Front panel of a ventilated coating cabinet, with the loading opening and the operator's controls. 100 a year.

Datum: x from the machine's middle, z from the ground.
- Door: covers x -515 to 285, z 130 to 1040. It is held shut only by a magnetic strip, x 271.5 to 283.5, z 360 to 760.
- Screwed on from outside, at z 76: x -450, -70, 310; at x -553 and 316: z 200, 460, 740, 1000. All M4.
- Roof underside at z 1078, its M4 screws at x -400, -125, 150, 380. Right-hand cover at x 428, its screws at z 200, 460, 740, 1000. Both rows lie 15 mm behind the panel.
- An inner wall's top flange, x 292 to 328, reaches forward to the panel.
- Controls at x 375: 22 mm bodies at z 900, 820, 560; 12 mm at z 640.
- Door switch: M4 at x 342, z 663 and 707, with its lead between.
- Left wall: outer face at x -570; its top flange reaches in to x -540.
- Base frame and deck: behind the panel from z 56 to 100, out to x 428.
- Earth: the panel, the roof and the right-hand cover are bonded through their M4 screws.

The door's strip needs something magnetic to hold on, so this panel is steel: 2 mm DC01, laser-cut, folded and powder-coated.

The opening is 770 x 880 mm with 20 mm corners. The door laps it by 15 mm all round, and the strip lands on solid sheet, 1.5 mm outside the edge. To the right a column 158 mm wide remains for the controls, with 22.3 and 12.5 mm holes.

The top and right edges are folded back by 30 mm. They stiffen the sheet round its large opening and carry M4 clinch nuts, because the roof and the right-hand cover are screwed on from outside. The top fold starts at x -538, beside the left wall's flange, and is interrupted from x 290 to 330 to let the inner wall's flange through. The right fold starts at z 102, above the deck. The left and lower edges stay flat, since they are screwed to parts behind them through 4.5 mm holes. The coat is masked round these holes and round the nuts in the folds, because the screws also bond the panel, the roof and the cover to earth.

The panel is about a metre square, so its cut edges are broken on the router before coating.

The part in CadQuery (millimetres):

```python
"""Front wall."""

import cadquery as cq

CLEAR = {3: 3.4, 4: 4.5, 5: 5.5, 6: 6.6}
CLINCH = {3: (4.2, 6.3, 1.5), 4: (5.4, 7.9, 2), 6: (8.7, 11, 4)}  # self-clinching nuts: hole, body, height
CAB_LEFT, CAB_RIGHT, CAB_HALF, CAB_TOP = -568, 428, 448, 1078  # inside the skins
DECK = 100
DECK_T = 4
SKIN_T = 2
LIP = 30
WALL_X, WALL_LIP = 292, 36
TUBE = 40
TUBE_Z = DECK - DECK_T - TUBE / 2
SKIRT_Z = TUBE_Z - TUBE / 2
CAB_MID = (CAB_LEFT + CAB_RIGHT) / 2
SKIRT_SCREW_X = (CAB_MID - 380, CAB_MID, CAB_MID + 380)
SEAM_Z = (200, 460, 740, 1000)
LEFT_SEAM_X, WALL_SEAM_X, END_SEAM_Y = CAB_LEFT + 15, WALL_X + 24, CAB_HALF - 15
ROOF_SCREW_X = (-400, -125, 150, 380)
DOOR_GAP = ((-500, 270), (145, 1025))
WINDOW_R = 20
LATCH_Z, LATCH_PITCH, LATCH_X = 685, 44, 342
STOP_AT, RESET_AT, GAUGE_AT, REGULATOR_AT = (375, 900), (375, 820), (375, 640), (375, 560)


def about(size, middle=0):
    return middle - size / 2, middle + size / 2


END_SCREWS = [(x, TUBE_Z) for x in SKIRT_SCREW_X] + [(x, z) for x in (LEFT_SEAM_X, WALL_SEAM_X) for z in SEAM_Z]
LATCH_SCREWS = [(LATCH_X, z) for z in about(LATCH_PITCH, LATCH_Z)]


def end_wall():
    """The sheet with its folds and screw holes; y = 0 is the inner face, and the flanges turn inward."""
    t, out = SKIN_T, -SKIN_T
    top, right, tip = CAB_TOP - 2 * t, CAB_RIGHT - 2 * t, out + LIP
    sheet = cq.Workplane(origin=(CAB_LEFT - t, out, SKIRT_Z)).box(
        right - CAB_LEFT + t, t, top - SKIRT_Z, centered=False
    )
    for start, end in ((CAB_LEFT + LIP, WALL_X - t), (WALL_X + WALL_LIP + t, right - t)):
        roof_flange = (
            cq.Workplane("YZ", origin=(start, 0, 0))
            .moveTo(tip, CAB_TOP)
            .lineTo(out + 2 * t, CAB_TOP)
            .tangentArcPoint((-2 * t, -2 * t))
            .lineTo(out, top - t)
            .lineTo(0, top - t)
            .lineTo(0, top)
            .tangentArcPoint((t, t))
            .lineTo(tip, CAB_TOP - t)
            .close()
            .extrude(end - start)
        )
        sheet = sheet.union(roof_flange)
    side_flange = (
        cq.Workplane("XY", origin=(0, 0, DECK + t))
        .moveTo(right - t, out)
        .lineTo(right, out)
        .tangentArcPoint((2 * t, 2 * t))
        .lineTo(CAB_RIGHT, tip)
        .lineTo(CAB_RIGHT - t, tip)
        .lineTo(CAB_RIGHT - t, t)
        .tangentArcPoint((-t, -t))
        .lineTo(right - t, 0)
        .close()
        .extrude(top - t - (DECK + t))
    )
    sheet = sheet.union(side_flange)
    return sheet.cut(cq.Workplane("XZ").pushPoints(END_SCREWS).circle(CLEAR[4] / 2).extrude(t))


wall = end_wall()

# clinch nut holes in the roof flange, the side flange and the sheet
seam_y = CAB_HALF - END_SEAM_Y
nut_r = CLINCH[4][0] / 2
for plane, origin, points in (
    ("XY", (0, 0, CAB_TOP - SKIN_T), [(x, seam_y) for x in ROOF_SCREW_X]),
    ("YZ", (CAB_RIGHT - SKIN_T, 0, 0), [(seam_y, z) for z in SEAM_Z]),
    ("XZ", (0, 0, 0), LATCH_SCREWS),
):
    wall = wall.cut(cq.Workplane(plane, origin=origin).pushPoints(points).circle(nut_r).extrude(SKIN_T))

# door opening
(x0, x1), (z0, z1) = DOOR_GAP
wall = wall.cut(
    cq.Workplane("XZ")
    .center((x0 + x1) / 2, (z0 + z1) / 2)
    .rect(x1 - x0, z1 - z0)
    .extrude(SKIN_T)
    .edges("|Y")
    .fillet(WINDOW_R)
)

# controls, gauge and latch
for d, points in ((22.3, [STOP_AT, RESET_AT, REGULATOR_AT]), (12.5, [GAUGE_AT, (LATCH_X, LATCH_Z)])):
    wall = wall.cut(cq.Workplane("XZ").pushPoints(points).circle(d / 2).extrude(SKIN_T))

result = wall
```
